- Job: the core of an artificial thumb. It turns on the thumb's base pivot and guides the nut that bends it.
- Datum: base pivot; a along the thumb, s toward the screw's side.
- Bracket: fork 6.4 wide, 3 mm pin in two bushes 4.5 across and 3 long.
- Nut: 6.95 across, axis at s 4.5, between a 16 and 37, with a lug 2.5 thick toward plus s.
- Drive housing: face at a 38.5, recess 8.55 across and 1.1 deep on the nut's axis, M2 screws at s 0, 5.5 to either side. The 12 mm motor stands beside the nut, axis at s -6.1.
- Outer sleeve: 14.8 wide inside, one M2 screw a side at (s, a) = (4.5, 36) and (6.2, 20).
- Loads: the screw pushes the housing off with up to 385 N; the sleeve brings 2.1 N m.
- 250 a year.

The pivot, the nut's guide and the sleeve's seats must stay true to each other under 385 N, so they are one piece, milled from 7075-T6.

At the pivot it narrows to a tongue 6.2 mm wide, for the bracket's fork. Behind that is a body 9.6 mm wide with a reamed 7 mm bore for the nut. A 2.6 mm slot takes the lug and stops the nut from turning.

The housing's screws sit 4.5 mm beside the push, so the foot has heels that reach 4 mm past them, on both sides of the motor. Each screw then bears 385 x 8.5 / 4 / 2 = 410 N, about 200 MPa in an M2. With heels half as long it would be about 630 N.

The sleeve is held at two stations 16 mm apart: the foot itself, and a pair of bosses as wide as the foot. 2.1 N m over 16 mm, shared by two sides, is 66 N a screw.

CAD program (CadQuery, mm):

```python
"""Thumb frame. The thumb's base pivot and nut guide.

Drawn upside down, from a point 3.5 behind the base pivot: u = s, w = -3.5 - a, v across (X = v, Y = -u, Z = w).
Only SHELL_SCREWS are in the thumb's own (u, w), which is (-s, a) from the pivot.
"""

import math
import cadquery as cq

BUSH_D = 4.5
GEAR_MODULE = 0.4
PINION_TEETH = 18
WHEEL_TEETH = 35
SCREW_U = 4.5
MOTOR_U = SCREW_U - GEAR_MODULE * (PINION_TEETH + WHEEL_TEETH) / 2
FOOT_W, FOOT_T, SPIGOT_D, SPIGOT_L = -42, 5, 8.5, 0.9  # where the guide stands on the housing
HOUSING_WIDE = 14.8
HOUSING_PALM = 9.7
HOUSING_BACK = 6.3
HOUSING_CORNER = 5
HOUSING_SCREW_V, FOOT_HEEL = 5.5, -4  # the foot reaches so far behind the screws, on both sides of the motor: a pushed lead screw prises the housing over these heels
THUMB_SCREW_TOP = -19
GUIDE_D, GUIDE_WIDE, GUIDE_BACK, GUIDE_PALM, GUIDE_SLOT = 7, 9.6, 0.2, 8.5, 2.6
HEAD_UNDER = -10.5
THUMB_DRIVE_W = -3.5  # the base pivot, in the drive's own sizes
THUMB_TONGUE = 6.2
THUMB_HUB = 4.2
THUMB_STEP = -14
THUMB_FRAME_OUTLINE = [(GUIDE_PALM, FOOT_W + 1), (GUIDE_PALM, -15.6, 1), (THUMB_HUB, -9.5, 3), (THUMB_HUB, THUMB_DRIVE_W + THUMB_HUB, THUMB_HUB),
                       (-THUMB_HUB, THUMB_DRIVE_W + THUMB_HUB, THUMB_HUB), (-THUMB_HUB, -6.5, 3), (GUIDE_BACK, HEAD_UNDER, 2), (GUIDE_BACK, FOOT_W + 1)]
SHELL_SCREWS = [(-4.5, 36), (-6.2, 20)]
SHELL_BOSS_R = 2.3
SCREW_D, SHELL_SCREW_DEPTH = 2, 4.2
LEAD = 0.3  # chamfer at the mouth of a reamed hole
SIDE = cq.Plane(origin=(0, 0, 0), xDir=(0, -1, 0), normal=(-1, 0, 0))  # sketches in (u, w)
PLAN = cq.Plane(origin=(0, 0, 0), xDir=(0, -1, 0), normal=(0, 0, 1))  # sketches in (u, v)


def outline(workplane, corners):
    """A closed wire through corners (x, y) or (x, y, radius)."""
    points = [cq.Vector(*c[:2]) for c in corners]
    last = None
    for k, corner in enumerate(corners):
        p = points[k]
        a = (points[k - 1] - p).normalized()
        b = (points[(k + 1) % len(points)] - p).normalized()
        radius, half = corner[2] if len(corner) > 2 else 0, a.getAngle(b) / 2
        run = radius / math.tan(half)
        start, end = p + a * run, p + b * run
        if last is None:
            workplane = workplane.moveTo(start.x, start.y)
        elif (start - last).Length > 1e-6:
            workplane = workplane.lineTo(start.x, start.y)
        if radius:
            middle = p + (a + b).normalized() * (radius / math.sin(half) - radius)
            workplane = workplane.threePointArc((middle.x, middle.y), (end.x, end.y))
        last = end
    return workplane.close()


def in_thumb_drive(point):
    """A point (u, w) of the thumb, in the sizes of its drive, which lies upside down."""
    return -point[0], THUMB_DRIVE_W - point[1]


def foot_plane():
    return cq.Workplane(PLAN).workplane(offset=FOOT_W)


def housing_plan(workplane):
    back = MOTOR_U - HOUSING_BACK
    half, palm = HOUSING_WIDE / 2, HOUSING_PALM
    return outline(workplane, [(palm, -half, HOUSING_CORNER), (palm, half, HOUSING_CORNER), (-3, half, 6), (back, 5.2, 5.6), (back, -5.2, 5.6), (-3, -half, 6)])


def guide_foot():
    """The foot with its spigot."""
    return (
        housing_plan(foot_plane()).extrude(FOOT_T)
        .intersect(foot_plane().moveTo(FOOT_HEEL + 10, 0).rect(20, 20).extrude(FOOT_T))
        .cut(foot_plane().moveTo(MOTOR_U, 0).circle(GUIDE_BACK - MOTOR_U).extrude(FOOT_T))
        .union(foot_plane().moveTo(SCREW_U, 0).circle(SPIGOT_D / 2).extrude(-SPIGOT_L))
    )


def nut_bore(top):
    """The nut's reamed bore, with the end of the drill that goes before the reamer."""
    r, depth = GUIDE_D / 2, top + 0.3 - FOOT_W + SPIGOT_L
    core, deep = GUIDE_D - 0.1, depth + 0.6
    return (
        cq.Workplane("XZ", origin=(0, -SCREW_U, FOOT_W - SPIGOT_L))
        .polyline([(0, 0), (r + LEAD, 0), (r, LEAD), (r, depth), (core / 2, depth), (core / 2, deep), (0, deep + 0.18 * core)])
        .close()
        .revolve(360, (0, 0, 0), (0, 1, 0))
    )


def pivot_bore():
    """The reamed hole for the bush, right through the tongue."""
    r = BUSH_D / 2
    return (
        cq.Workplane("XY", origin=(THUMB_TONGUE / 2, 0, THUMB_DRIVE_W))
        .polyline([(0, 0), (0, r + LEAD), (-LEAD, r), (-THUMB_TONGUE, r), (-THUMB_TONGUE, 0)])
        .close()
        .revolve(360, (0, 0, 0), (1, 0, 0))
    )


frame = outline(cq.Workplane(SIDE), THUMB_FRAME_OUTLINE).extrude(GUIDE_WIDE / 2, both=True)
for k in (-1, 1):
    frame = frame.cut(
        cq.Workplane("XY")
        .box(4, 30, 20, centered=(True, True, False))
        .translate((k * (THUMB_TONGUE / 2 + 2), 0, THUMB_STEP))
    )

# bosses for the sleeve's cheeks
bosses = (
    cq.Workplane(SIDE)
    .moveTo(*in_thumb_drive(SHELL_SCREWS[1]))
    .rect(2 * SHELL_BOSS_R, 2 * SHELL_BOSS_R + 1)
    .extrude(HOUSING_WIDE / 2, both=True)
    .edges("|X")
    .fillet(1.5)
)
frame = frame.union(bosses).union(guide_foot())

frame = frame.cut(nut_bore(THUMB_SCREW_TOP))
frame = frame.cut(
    foot_plane()
    .pushPoints([(0, -HOUSING_SCREW_V), (0, HOUSING_SCREW_V)])
    .circle(SCREW_D / 2)
    .extrude(FOOT_T)
)

# slot for the nut's lug
frame = frame.cut(
    cq.Workplane("XY")
    .box(GUIDE_SLOT, 10, 42, centered=(True, True, False))
    .translate((0, -(SCREW_U + 2) - 5, FOOT_W - 2))
)

frame = frame.cut(pivot_bore())
for k in (1, -1):
    frame = frame.cut(
        cq.Workplane(SIDE)
        .workplane(offset=k * HOUSING_WIDE / 2)
        .pushPoints([in_thumb_drive(point) for point in SHELL_SCREWS])
        .circle(SCREW_D / 2)
        .extrude(-k * SHELL_SCREW_DEPTH)
    )

result = frame
```
